- Job: the drive end of the rear roller in a robot vacuum cleaner. It closes the soft roller tube and takes torque from a gear's socket. The owner pulls the roller out and pushes it back.
- Datum: the tube's end face, distances outward.
- Tube: 25 mm outside, 23 mm bore, soft rubber. Four inner keys, 1.2 wide and 1.3 high, lie on the diagonals.
- Shaft: 4 mm steel, ending at +2.
- Socket: square, 6.9 mm across flats, from +4.9 to +10.7.
- The front roller's socket is hexagonal, 7.5 mm across flats. This end must not go into it.
- Torque: 0.12 N m when jammed, at up to 1,200 rpm.
- Hair and dust about.
- Needed: 500,000 a year.

Torque has to pass from a hard socket into a soft tube. A sleeve 6 mm long, 23.5 mm across, stretches the tube by 2%, and four slots in it take the tube's keys. At 0.12 N m each key carries about 120 / (4 x 10.9) = 2.8 N, which soft rubber can bear.

The peg is a square, 6.6 mm across flats and 8.9 mm long. It enters the socket by 5.6 mm and stops 0.2 mm short of its floor. Its diagonal is about 9 mm, while the hexagonal socket is only 8.7 mm across its corners, so the rollers can't be swapped.

A 1.6 mm flange closes the tube against hair. The shaft is pressed into a 3.92 mm bore in a central hub.

Acetal slides easily in and out of the socket and holds a press fit. The peg is cored from its tip, to keep its walls even, and the mould parts in the flange.

The part in build123d (millimetres):

```python
"""Square peg."""

import math
from math import cos, radians, sin, tan
from build123d import *

ADD = Mode.ADD
CUT = Mode.SUBTRACT


def toward(start, distance, angle):
    return start[0] + distance * cos(radians(angle)), start[1] + distance * sin(radians(angle))


draft = 0.6
tight = 0.04  # the shaft's bore is twice this under size, on diameter
lead_in = 0.3  # chamfer at the mouth of a bore
stretch = 0.98  # a soft sleeve's bore, as a share of its seat
roller_x = (-82.5, 77.5)
tube_r = 12.5
tube_bore_r = 11.5
tube_key = (1.3, 1.2)  # height, width
roller_shaft_d, roller_shaft_x, plug_t, plug_depth, peg_length = 4, (-89.5, 79.5), 1.6, 6, 8.9
peg_flats = {4: 6.6, 6: 7.2}  # across the flats of the square and the hexagonal peg


def outline(*corners):
    """A closed outline through corners (x, y), or (x, y, radius) where it is rounded."""
    face = Face(Wire.make_polygon([corner[:2] for corner in corners]))
    for x, y, radius in (corner for corner in corners if len(corner) == 3 and corner[2]):
        face = face.fillet_2d(radius, [face.vertices().sort_by_distance((x, y, 0))[0]])
    return Sketch([face if face.normal_at().Z > 0 else -face])


def rect(x0, x1, y0, y1, radius=0):
    return outline((x0, y0, radius), (x1, y0, radius), (x1, y1, radius), (x0, y1, radius))


def disc(radius, centre=(0, 0)):
    return Sketch([Face(Wire.make_circle(radius, Plane((*centre, 0))))])


def flats(count, across):
    """A regular polygon, across its flats."""
    return outline(*(toward((0, 0), across / 2 / cos(math.pi / count), (k + 0.5) * 360 / count) for k in range(count)))


class Prism(BasePartObject):
    """An outline extruded from z0 to z1. It narrows on its way by taper, the draft."""

    def __init__(self, plan, z0, z1, taper=draft, mode=ADD):
        way, solids = Vector(0, 0, z1 - z0), []
        for face in plan.faces():
            solid = Solid.extrude(face.moved(Pos(Z=z0)), way)
            walls = [side for side in solid.faces() if abs(side.normal_at().Z) < 1e-6]
            solids.append(solid.draft(walls, Plane((0, 0, z0), z_dir=way), taper) if taper else solid)
        super().__init__(Part(solids), mode=mode)


class Boss(BasePartObject):
    """Round bosses or recesses of diameter d at z0, which narrow toward z1 by taper."""

    def __init__(self, d, z0, z1, at=((0, 0),), taper=draft, mode=ADD):
        length = abs(z1 - z0)
        planes = [Plane((x, y, z0), x_dir=(1, 1, 0), z_dir=(0, 0, z1 - z0)) for x, y in at]
        end_r = d / 2 - length * tan(radians(taper))
        solids = [Solid.make_cone(d / 2, end_r, length, plane) if taper else Solid.make_cylinder(d / 2, length, plane) for plane in planes]
        super().__init__(Part(solids), mode=mode)


class Round(Boss):
    """Plain cylinders."""

    def __init__(self, d, z0, z1, at=((0, 0),), mode=ADD):
        super().__init__(d, z0, z1, at, 0, mode)


class Bore(Boss):
    """Plain round holes."""

    def __init__(self, d, z0, z1, at=((0, 0),)):
        super().__init__(d, z0, z1, at, 0, CUT)


class LeadIn(Boss):
    """The chamfer at the mouth z0 of holes that run toward z1."""

    def __init__(self, d, z0, z1, at=((0, 0),), size=lead_in):
        super().__init__(d + 2 * size, z0, z0 + math.copysign(size + 0.2, z1 - z0), at, 45, CUT)


def cross(width, inner_r):
    """Four bars along the diagonals, from that radius outward."""
    return Sketch([(Rot(Z=45 + 90 * k) * rect(inner_r, 2 * tube_r, -width / 2, width / 2)).face() for k in range(4)])


corners = 4

with BuildPart() as plug:
    Round(2 * tube_r - 0.2, 0, plug_t)
    Prism(disc(tube_bore_r / stretch) - disc(tube_bore_r - 1.4), 0, -plug_depth, 0.5)
    Prism(cross(tube_key[1] + 0.4, tube_bore_r - 2), -plug_depth, 0, mode=CUT)
    Boss(7.4, 0, -plug_depth)
    if corners:
        Prism(flats(corners, peg_flats[corners]), plug_t, plug_t + peg_length)
        Boss(3.4, plug_t + peg_length, 4, mode=CUT)
    Bore(roller_shaft_d - 2 * tight, -plug_depth, roller_shaft_x[1] - roller_x[1] + 0.3 if corners else plug_t)
    LeadIn(roller_shaft_d, -plug_depth, 0)

result = plug.part
```
